A pair of these side walls holds four steel arc plates in each pole of a 30 A, 600 V switch, and guides the arc's gas to a vent 20 mm wide in the chamber's rear wall. The walls stand 20 mm apart, with moulded ribs 3.2 mm outside that gap on each side. Measure up from the chamber floor and back from its front cross wall. The rear wall is 54.1 mm back and the deck's underside 98.5 mm up. A 20 mm rotor bar crosses the chamber, centred 15 mm back and 64.5 mm up. The arc plates are 1.5 mm thick, with rear faces 24, 29, 34 and 39 mm back, and each has a tab on both sides, 3 mm long, from 18.5 to 26.5 mm up. There is no room for screws. The switch is used in dry rooms, and 24,000 walls are needed a year.

Arcs burn against this wall, and it separates the steel plates from the rest of the chamber, so it is BMC: glass-filled polyester that insulates and doesn't melt. It is compression moulded flat, 3 mm thick, which slides in beside the ribs with 0.2 mm to spare.

Four through slots, 1.8 x 8.3 mm, take the plates' tabs with 0.3 mm of play. The tabs end flush, so they can't catch on the ribs. As the slots go right through a flat piece, one moulding serves both sides.

The main part is 53.5 mm long and fills the chamber from cross wall to rear wall. It stops 42.5 mm up, 12 mm below the rotor bar. Only a leg at the rear carries on, narrowing from 14 to 8 mm, and passes behind the bar to end 0.4 mm under the deck. The deck thus keeps the whole chute down without a screw.

The part in CadQuery (millimetres):

```python
"""Chute cheek. x counts back from 41 mm ahead of the front cross wall's face, y up from 7.5 mm below the chamber floor."""

import cadquery as cq

SHEET = 1.5
CASE_REAR = 100
CASE_WALL = 4
FLOOR_Z = 7.5
DECK_Z = 109
DECK = 3
CONTACT_REACH = 20
CHEEK = 3
CHUTE_Z = (14, 46)
PLATE_Y = (65, 70, 75, 80)
PLATE_TAB = (26, 34)
AXIS = cq.Vector(56, 72)
RISER_Y = AXIS.x - CONTACT_REACH


def plate(points, t):
    """A flat of thickness t; a third number rounds that corner."""
    flat = cq.Workplane("XY").polyline([p[:2] for p in points]).close().extrude(t)
    for x, y, r in (p for p in points if len(p) == 3):
        flat = flat.edges(cq.selectors.NearestToPointSelector((x, y, t / 2))).fillet(r)
    return flat


front, rear, shoulder, top = RISER_Y + 5.3, CASE_REAR - CASE_WALL - 1.2, CHUTE_Z[1] + 4, DECK_Z - DECK - 0.4
cheek = plate([(front, FLOOR_Z, 1), (rear, FLOOR_Z, 1), (rear, top, 1), (rear - 8, top, 1), (rear - 14, shoulder, 5), (front, shoulder, 3)], CHEEK)
slots = (
    cq.Workplane("XY")
    .pushPoints([(y - SHEET / 2, sum(PLATE_TAB) / 2) for y in PLATE_Y])
    .rect(SHEET + 2 * 0.15, PLATE_TAB[1] - PLATE_TAB[0] + 2 * 0.15)
    .extrude(CHEEK)
)

result = cheek.cut(slots)
```
